A milling spindle with a smooth round body of 65 mm hangs on the flat face of a robot's tool bracket, held at two heights 128 mm apart by two equal holders. The face is 96 mm wide and offers each holder two M6 threads, 79 mm apart and 14.5 mm deep, either side of the spindle. The spindle weighs 3.5 kg, must slide out lengthwise for exchange without the holders leaving the bracket, and puts up to 360 N sideways on the lower one when the cutter bites; with foam dust all round, 400 holders are needed a year.

The holder stays on the bracket while the spindle slides out, so it is a slit clamp with screws of its own. It is milled from 25 mm of 6061-T6, which is light and springs enough to close.

The bore is 65.02 mm, so the spindle slides in freely. A 2 mm slit runs out between two ears 13 mm thick, and an M6 screw across them closes the bore round the body.

Two more M6 screws pass front to back at 79 mm and hold the block to the bracket. They run beside the bore with 3.7 mm of metal between. The block is 94 mm wide, which leaves 4.2 mm outside each screw and stays within the 96 mm face.

Nine millimetres of metal stand between the bore and the mounting face, so the spindle sits close to the bracket. The slopes that lead up to the ears are rounded by 8.5 mm, which avoids sharp notches where the clamp flexes.

CAD program (CadQuery, mm):

```python
"""Spindle collar."""

import cadquery as cq

CLEAR = {3: 3.4, 4: 4.5, 5: 5.5, 6: 6.6, 8: 9, 10: 11, 12: 13.5, 16: 17.5, 20: 22, 24: 25}

SPINDLE_D = 65
COLLAR_BACK = 41.5
COLLAR_FRONT = 26
COLLAR_NOSE = 14
COLLAR_T = 25
COLLAR_SLIT = 2
COLLAR_BORE = 65.02
COLLAR_SCREW = 39.5
COLLAR_HALF = [(47, -COLLAR_BACK), (47, COLLAR_FRONT), (31, COLLAR_FRONT), (COLLAR_NOSE, 41), (COLLAR_NOSE, 57)]
PINCH = (50, COLLAR_T / 2)

collar = (
    cq.Workplane("XY")
    .polyline(COLLAR_HALF + [(-x, y) for x, y in COLLAR_HALF[::-1]])
    .close()
    .extrude(COLLAR_T)
    .edges("|Z")
    .edges(cq.selectors.BoxSelector((-32, 25, 0), (32, 42, COLLAR_T)))
    .fillet(8.5)
    .faces(">Z")
    .workplane(origin=(0, 0, 0))
    .hole(COLLAR_BORE)
    .moveTo(0, SPINDLE_D / 2)
    .rect(COLLAR_SLIT, SPINDLE_D)
    .cutThruAll()
)

collar_holes = (
    cq.Workplane("XZ")
    .pushPoints([(x, COLLAR_T / 2) for x in (-COLLAR_SCREW, COLLAR_SCREW)])
    .circle(CLEAR[6] / 2)
    .extrude(COLLAR_BACK, both=True)
)

# the pinch screw: clear on one side of the slit, tapped M6 on the other
pinch_clear = cq.Workplane("YZ").moveTo(*PINCH).circle(CLEAR[6] / 2).extrude(COLLAR_NOSE)
pinch_tap = cq.Workplane("YZ").moveTo(*PINCH).circle(6 / 2).extrude(-COLLAR_NOSE)

result = collar.cut(collar_holes).cut(pinch_clear).cut(pinch_tap)
```
